Job: close the top of a drone's electronics case and carry the radio module on the outside.

From the centre of the case's opening, at the level of its flange:
- the opening is 207 × 127 mm; a foam seal 2.9 mm wide surrounds it and must be pressed to 1.35 mm, no further;
- the flange has pilot holes for 2.9 mm tapping screws at x ±114, y ±33, and at x 0 and ±70, y ±69.5;
- heads of other screws stand at x ±139, y ±56;
- leads inside come up to 9 mm below the flange, and a tank begins 74 mm behind the centre, 9 mm above it.

The radio weighs 70 g. Two 2.9 × 9.5 mm tapping screws, 76 mm apart on the centre line, hold its 2.5 mm thick feet.

Expect spray, rain and vibration; the enclosure must not feed a fire. Volume is 20,000 a year.

An even squeeze on the seal matters most. Ten feet, 6 mm across and 1.35 mm high, stand on the flange at the screws, so the gap is right however hard they are driven. They lie outside the seal, and their 3.4 mm through holes can't let water in.

The plate is 242 × 146 mm and 2.5 mm thick, which keeps it clear of the neighbouring screw heads and the tank. Between the screws the foam pushes it up. Two ribs, 1.8 mm thick and 6 mm deep, stiffen it along its length and end above the leads.

The radio's screws would pierce the sealed area. They go into bosses that hang 7.5 mm below the plate, with pilot holes 8 mm deep and closed at the bottom. The screws need 7 mm.

I mould it in flame-retardant PA6-GF30, stiff enough at this thickness, with all ribs and bosses drafted in one direction.

CAD program (CadQuery, mm):

```python
"""Avionics lid. The origin is on the centre line of the case's opening, 33 mm below its flange; z points up, y toward the tank."""

import cadquery as cq

BEAM_H = 60
BEAM_TOP = BEAM_H / 2
COVER_WALL = 2.5
CASE_SIZE = (212, 132)
FLANGE_TOP = BEAM_TOP + 3
LID_SCREWS = [(k * x, k * y) for x, y in ((114, 33), (114, -33), (70, 69.5), (0, 69.5), (-70, 69.5)) for k in (1, -1)]

LID_Z = FLANGE_TOP + 1.35
RADIO_PITCH = 76

top, radio = LID_Z + COVER_WALL, [(k * RADIO_PITCH / 2, 0) for k in (1, -1)]

outline = cq.Sketch().rect(CASE_SIZE[0] + 30, CASE_SIZE[1] + 14).vertices().fillet(8)
underside = cq.Workplane("XY", origin=(0, 0, LID_Z))

plate = underside.placeSketch(outline).extrude(COVER_WALL, taper=2)
screw_bosses = underside.pushPoints(LID_SCREWS).circle(6 / 2).extrude(FLANGE_TOP - LID_Z, taper=2)
screw_holes = (
    cq.Workplane("XY", origin=(0, 0, FLANGE_TOP))
    .pushPoints(LID_SCREWS)
    .circle(3.4 / 2)
    .extrude(top - FLANGE_TOP, taper=0.5)
)
ribs = underside.pushPoints([(0, -35), (0, 35)]).rect(CASE_SIZE[0] - 8, 1.8).extrude(-6, taper=1)
radio_bosses = underside.pushPoints(radio).circle(6.4 / 2).extrude(-7.5, taper=1)
radio_holes = (
    cq.Workplane("XY", origin=(0, 0, top))
    .pushPoints(radio)
    .circle(2.4 / 2)
    .extrude(LID_Z - 5.5 - top, taper=0.5)
)

result = (
    plate.union(screw_bosses)
    .cut(screw_holes)
    .union(ribs)
    .union(radio_bosses)
    .cut(radio_holes)
)
```
